Needed: a cap two units wide for a rack console's keyboard, 80,000 a year. A press at either end must register as surely as one in the middle.

Sizes in mm from the key's centre on the key frame's top face, x along the key, z up:
- field 38 x 19, with other caps around it
- frame plate 2 thick, with two guides at x = ±12.75, 7 deep. Each is 5.26 wide at the top and 5.11 at the bottom, and 1.6 longer along x
- four slots through the plate at x = ±12.75, y = ±7.6, each 4.5 (x) by 1.8 (y)
- under each guide a rubber dome, crown at z = -7.3 when free, preload 0.3, collapsing at about 0.35 N; their contacts are wired in parallel
- travel 2.2, down to the frame
- closed screen at z = 7.0, to be cleared by 1 or more
- the cap must stay in the frame when the unit is turned over

With a contact at each end, the cap need not stay level. It only has to tilt without jamming, so I leave out a levelling wire and its clips.

Two hollow stems, 25.5 mm apart, each press their own dome. If one end goes down fully and the other stays up, the cap tilts by 2.2 / 25.5, or 4.9 degrees. Over a 7 mm guide that shifts the stem by 0.6 mm, and the guide is 1.6 longer than it is wide.

The rim is 35.6 x 16.6, for a 2.4 mm gap all round, and the top stands 1.6 below the closed screen. Each stem has a pair of snap legs beside it, so both ends are held. Their barbs catch 4.2 below the rim: 2.2 of travel and 2 of plate.

The cap is injection moulded in ABS. The barbs lie outside the rim, where a plain two-part mould can form them.

CAD program (CadQuery, mm):

```python
"""Double key."""

import math

import cadquery as cq

LEAN = 3  # of the snap legs' sides, along which the halves of the mould shut on each other
STEEL = 1.21
DIMPLE_H = 2.5
SEAT_Z = STEEL + DIMPLE_H
PCB = 1.6
PITCH, KEY_GAP, SMALL = 19, 2.4, 0.75
CAPS = {"Key": (1, 1), "Small key": (1, SMALL), "Alt key": (1.25, 1), "Tab key": (1.5, 1), "Caps key": (1.75, 1),
        "Double key": (2, 1), "Enter key": (2.25, 1), "Shift key": (2.75, 1), "Space bar": (5, 1)}
CAP_Z = 20.2
CAP_H = 3.2
TRAVEL = 2.2
STEM_D, GUIDE_L, LEG_W, BARB = 5, 7, 4.1, 0.55  # greased plungers and snap legs in place of scissors
FRAME_T = 2
SHEET_Z = SEAT_Z + PCB
DOME_H = 5.4
PRELOAD = 0.3


def cap_size(name):
    return [units * PITCH - KEY_GAP for units in CAPS[name]]


def is_wide(name):
    return CAPS[name][0] > 1


def stems(name):
    """A wide cap has a stem, a dome and a contact at each end, in place of a levelling wire"""
    reach = CAPS[name][0] * PITCH / 2 - 6.25
    return [(-reach, 0), (reach, 0)] if is_wide(name) else [(0, 0)]


def cap_body(name):
    outline = cq.Sketch().rect(*cap_size(name)).vertices().fillet(1.8)
    return (
        cq.Workplane("XY")
        .placeSketch(outline)
        .extrude(CAP_H, taper=15)
        .faces(">Z")
        .edges()
        .fillet(0.5)
    )


def leg_taper():
    """The snap legs narrow toward their tips."""
    top = LEG_W / 2
    bottom = top - GUIDE_L * math.tan(math.radians(LEAN))
    return (
        cq.Workplane("XZ")
        .polyline([(-top, 0), (-bottom, -GUIDE_L), (bottom, -GUIDE_L), (top, 0)])
        .close()
        .extrude(PITCH, both=True)
    )


def make_cap(name):
    """z = 0 is the rim, which lands on the key frame."""
    (w, d), catch = cap_size(name), -TRAVEL - FRAME_T
    edge, tip = d / 2, SHEET_Z + DOME_H - PRELOAD - CAP_Z
    ceiling = CAP_H - 1.2

    legs = (
        cq.Workplane("YZ")
        .polyline([(edge - 1.1, 0), (edge - 0.95, catch - 1.7), (edge - 0.2, catch - 1.7), (edge + BARB, catch - 0.3),
                   (edge + BARB, catch), (edge + 0.05, catch), (edge, 0)])
        .close()
        .extrude(LEG_W, both=True)
        .mirror("XZ", union=True)
        .intersect(leg_taper())
    )
    stem = (
        cq.Workplane("XZ")
        .polyline([(STEM_D / 2 - 0.96, tip), (STEM_D / 2 - 0.06, tip),
                   (STEM_D / 2 + 0.06, ceiling), (STEM_D / 2 - 1.08, ceiling)])
        .close()
        .revolve(360, (0, 0, 0), (0, 1, 0))
    )
    hollow = (
        cq.Workplane("XY")
        .placeSketch(cq.Sketch().rect(w - 2.2, d - 2.2).vertices().fillet(0.8))
        .extrude(ceiling, taper=15)
    )

    cap = cap_body(name).cut(hollow)
    for x, y in stems(name):
        cap = cap.union(legs.translate((x, y, 0))).union(stem.translate((x, y, 0)))
    return cap


result = make_cap("Double key")
```
